A retainer and a turning sleeve are held on the nose of a keyless drill chuck by this one part. Heights run forward from the retainer's front face.

- Groove in the nose: from 0 to 1.1 mm, floor diameter 18.0.
- Nose ahead of the groove: 18.8 mm diameter, over which the part must pass without staying bent.
- Retainer: presses forward from 18.9 to 20.3 mm diameter, with up to 2.5 kN when a stuck jaw is forced open.
- Sleeve: hub with a 20.6 mm bore, its front 0.15 mm behind the datum; it must not slip off.
- Recess round the part: 23.0 mm diameter.

It is fitted, and removed for repair, with ring pliers from the front. It must not rattle. Damp and dust reach it. 200,000 a year.

The ring has to spring over the nose and then carry 2.5 kN, so it is stamped from hard spring strip, 1 mm thick, and blackened.

Its free bore is 17.9 mm, 0.1 mm under the groove's floor, so it grips and does not rattle. The outside is 21.7 mm, which covers the sleeve's hub by 0.55 mm all round. Opened over the nose it grows to about 22.6 mm and still passes the recess. More width would cover more of the hub, but would strain the ring more in opening.

The groove's wall offers π/4 x (18.8² - 18²) = 23 mm², so 2.5 kN gives about 108 MPa there. The retainer presses close outside that wall, which keeps the lever that dishes the ring short.

The gap is a 3 mm round notch. Its hollow ends take the tips of the pliers, so no ears are needed.

The part in OpenSCAD (millimetres):

```openscad
// Snap ring.

$fn = 96;

RING_T = 1;
RING_D = 21.7;
GROOVE_D = 18;
RING_BORE = GROOVE_D - 0.1; // free size: it grips the groove's floor
RING_GAP = 3; // a round notch, whose hollow ends take the tips of ring pliers

module notch() {
    translate([-(RING_D + RING_BORE) / 4, 0])
        circle(d = RING_GAP);
}

module ring() {
    linear_extrude(RING_T)
        difference() {
            circle(d = RING_D);
            circle(d = RING_BORE);
            notch();
        }
}

ring();
```
